We measure small switches by lowering spring probes onto their contacts. I need the block that holds the probes under the air cylinder's ram.

Datum: the middle of the ram's end plate, on its underside, x away from the machine's centre. The end plate is 16 (x) × 41 (y), with M3 threads at y = ±16. With the ram down, five contacts lie 13 below the datum, centred at x = −8.5, 0.5, 9.5, 18.5 and 27.5. Each is 3.5 wide and 30 long in y. Each needs two probes, insulated from all others. The probes have short 2.36 mm press-ring sockets, 8 long with their tails, can be set for height, push 2 N each and are wired from above; the wires leave toward +x.

Two M6 spring plungers of 12 N must press on the switch's body, which is free at x = 27.5 for |y| from 16 to 22 and lies 15 below the datum there. Room: x from −20 to 45, |y| up to 30. We build 60 a year.

Ten live probes in one block call for an insulator, and acetal also machines cleanly and holds a press fit. The block is 50 × 52 × 10 mm. Its underside ends 3 mm above the contacts, which the probe tips bridge.

Probe holes of 2.4 mm stand in two rows at y = ±6, well inside the 30 mm contacts. Some lie under the ram's end plate, where the wires would be crushed. A channel 19 wide and 5 deep along the top leads them out toward +x, and the block is clamped on the lands beside it. The M3 screws come from below with sunk heads.

Two M6 threads at x = 27.5, y = ±19.5 take the plungers. They load the overhang most: about 600 N mm at the end plate's edge, or 1 MPa.

The channel is milled from above. All holes then follow from below in one set-up, so that probes, plungers and screws keep their places to one another.

The model, in CadQuery:

```python
"""Probe block."""

import cadquery as cq

CLEARANCE = {3: 3.4, 4: 4.5, 5: 5.5, 6: 6.6, 8: 9.0}
COUNTERBORE = {3: (6, 3), 4: (8, 4.5), 5: (10, 5.5), 6: (11, 6.5), 8: (15, 8)}

NEST_R = 166
STRIP_PITCH = 9
STRIPS = [k * STRIP_PITCH for k in range(-2, 3)]
TWIN_X = 156.5
END_PLATE_HOLES = [(0, -16), (0, 16)]
PROBE_BLOCK_X, PROBE_BLOCK_W, PROBE_BLOCK_T, WIRE_WAY = (-14, 36), 52, 10, (19, 5)
PROBES = [(NEST_R - TWIN_X + x, y) for y in (-6, 6) for x in STRIPS]  # a Kelvin pair on each of the switch's five contacts
PROBE_D = 2.4
PRESSERS = [(NEST_R - TWIN_X + STRIPS[-1], y) for y in (-19.5, 19.5)]
PRESSER_D = 6


def block(x, width, height):
    """A box between a pair of x coordinates, centred in y, its top at z = 0."""
    return cq.Workplane("XY", origin=(x[0], 0, -height)).box(
        x[1] - x[0], width, height, centered=(False, True, False)
    )


holder = (
    block(PROBE_BLOCK_X, PROBE_BLOCK_W, PROBE_BLOCK_T)
    .edges("|Z")
    .fillet(3)
    .faces("<Z")
    .workplane(origin=(0, 0, 0))
    .pushPoints(END_PLATE_HOLES)
    .cboreHole(CLEARANCE[3], *COUNTERBORE[3])
    .cut(block(PROBE_BLOCK_X, *WIRE_WAY))  # leads the probes' wires out under the ram
    .faces(">Z")
    .workplane(origin=(0, 0, 0))
    .pushPoints(PROBES)
    .hole(PROBE_D)
    .faces(">Z")
    .workplane(origin=(0, 0, 0))
    .pushPoints(PRESSERS)
    .hole(PRESSER_D)  # M6
)

result = holder
```
